This is the turning half of a prosthetic wrist: it is driven from inside, runs in two bearings and receives the removable hand. It carries 11 N m of bending and 2 N m of twist. We build 100 a year.

Distances are behind the mouth. Angles count from the hand's thumb side, anticlockwise as seen from the hand.
- Hand: a 37.46 mm spigot, 8.5 long, with three lugs between 3 and 6, 44.8 across. They lie at 40° (9.5 wide), 160° and 280° (7 wide).
- Lock ring: turns on the outside with a 42 mm bore; its rear lip, 37 mm inside, starts at 15.25.
- Latch: a sprung 4.4 mm bolt with a 2 mm tail, radial, at 12 and 172°. The spring's seat is 14.2 from the axis.
- Bearings: 30 mm bore, 7 wide, starting at 18.5 and 29.5. A 1.5 mm circlip follows.
- Drive: two 24-tooth idlers, module 0.4, 7.8 from the axis, between 34.3 and 39.3. A 15-tooth pinion drives them.
- Electrical plug through the centre: 21 mm at its widest, in a fixed cover of 23.6 mm.

Cup, spindle and gear share one axis, so I turn them from one bar of 6061-T6. Hard anodising protects the faces on which the lock ring and the hand slide.

The cup is 41.92 mm outside and runs in the lock ring with 0.08 mm of play. It ends 15.2 mm behind the mouth, and the ring's lip catches behind it. Inside, a 37.5 mm bore takes the spigot. Three notches, 0.08 mm wider than the lugs, key the hand, and the wide one allows only one position.

A 33 mm shoulder locates the first bearing on the 30 mm spindle, and a groove for the circlip closes the row.

The inside gear needs 15 + 2 × 24 = 63 teeth. They are broached over 5.7 mm at the spindle's end. The spindle's wall is thinnest there: 1.2 mm between tooth root and circlip groove.

The latch's 4.5 mm bore stops 14.2 mm from the axis, and a 2.1 mm hole goes on to guide the tail.

CAD program (CadQuery, mm):

```python
"""Wrist collar."""

import math
import cadquery as cq

PRONATION = 25
RUN = 0.04
BEARING_FIT = 0.006
BACKLASH = 0.04
STUB_D = 37.5
CUP_D = 42
LUGS = [(40, 9.5), (160, 7), (280, 7)]
LUGS_X = (-6, -3)
LUG_ROOT = 1.1
LOCK_X = -12
LATCH_ANGLE = 172
LATCH_BORE = 4.5
LATCH_FLOOR = 14.2
LATCH_GUIDE = 2.1
COLLAR_OUT = [(-39.2, 29.4), (-38.9, 30 + BEARING_FIT), (-18.5, 30 + BEARING_FIT), (-18.5, 33), (-15.2, 33), (-15.2, 41.2), (-14.8, CUP_D - 2 * RUN), (0, CUP_D - 2 * RUN)]
CLIP_GROOVE = (-38.1, -36.5, 28.6)  # DIN 471, 30 mm shaft
ROTATOR_CLOCK = 22
WRIST_MODULE = 0.4
SUN_TEETH = 15
IDLER_TEETH = 24
RING_TEETH = SUN_TEETH + 2 * IDLER_TEETH
RING_TEETH_X = (-39.2, -33.5)
RING_TIP_D = 24.6
COLLAR_IN = [(RING_TEETH_X[0], RING_TIP_D), (RING_TEETH_X[1], RING_TIP_D), (RING_TEETH_X[1], 26.6), (-8.8, 26.6), (-8.8, STUB_D), (-0.5, STUB_D), (0, 38.5)]


def polar(radius, angle):
    return radius * math.cos(math.radians(angle)), radius * math.sin(math.radians(angle))


def radial(x, radius, angle):
    """A point at that angle about X, counted from +Y toward +Z."""
    return (x, *polar(radius, angle))


def half_section(outside, inside):
    return [(x, d / 2) for x, d in outside + inside[::-1]]


def groove(x0, x1, d):
    return cq.Workplane("YZ", origin=(x0, 0, 0)).circle(d / 2 + 6).circle(d / 2).extrude(x1 - x0)


def inner_teeth(module, teeth, tip_d):
    """The corners (y, z) of the hole in a gear with inside teeth, one of its teeth on +Y."""
    pitch = module * teeth / 2
    base, root = pitch * math.cos(math.radians(20)), pitch + 1.25 * module
    unrolled = lambda r: math.tan(math.acos(base / r)) - math.acos(base / r)
    half = lambda r: math.degrees((math.pi * module / 2 + BACKLASH) / (2 * pitch) + unrolled(pitch) - unrolled(r))
    flank = (tip_d / 2, pitch + module / 4, root)
    return [polar(r, 360 * (k + 0.5) / teeth + side * half(r)) for k in range(teeth) for side in (-1, 1) for r in flank[::-side]]


collar = (
    cq.Workplane("XY")
    .polyline(half_section(COLLAR_OUT, COLLAR_IN))
    .close()
    .revolve(360, (0, 0, 0), (1, 0, 0))
    .cut(groove(*CLIP_GROOVE))
)

for angle, width in LUGS:
    half = (width + 2 * RUN) / 2
    flank = math.sqrt((STUB_D / 2) ** 2 - half ** 2) + 0.8 * LUG_ROOT
    slot = (
        cq.Workplane("YZ")
        .polyline([(flank - 2, -half - 2), (flank, -half), (CUP_D, -half), (CUP_D, half), (flank, half), (flank - 2, half + 2)])
        .close()
        .extrude(LUGS_X[0] - 0.3)
        .rotate((0, 0, 0), (1, 0, 0), angle)
    )
    collar = collar.cut(slot)

ring = (
    cq.Workplane("YZ", origin=(RING_TEETH_X[0], 0, 0))
    .polyline(inner_teeth(WRIST_MODULE, RING_TEETH, RING_TIP_D))
    .close()
    .extrude(RING_TEETH_X[1] - RING_TEETH_X[0])
    .rotate((0, 0, 0), (1, 0, 0), ROTATOR_CLOCK + PRONATION)
)
collar = collar.cut(ring)

for radius, d in ((10, LATCH_GUIDE), (LATCH_FLOOR, LATCH_BORE)):
    plane = cq.Plane(origin=radial(LOCK_X, radius, LATCH_ANGLE), xDir=(1, 0, 0), normal=radial(0, 1, LATCH_ANGLE))
    collar = collar.cut(cq.Workplane(plane).circle(d / 2).extrude(12))

result = collar
```
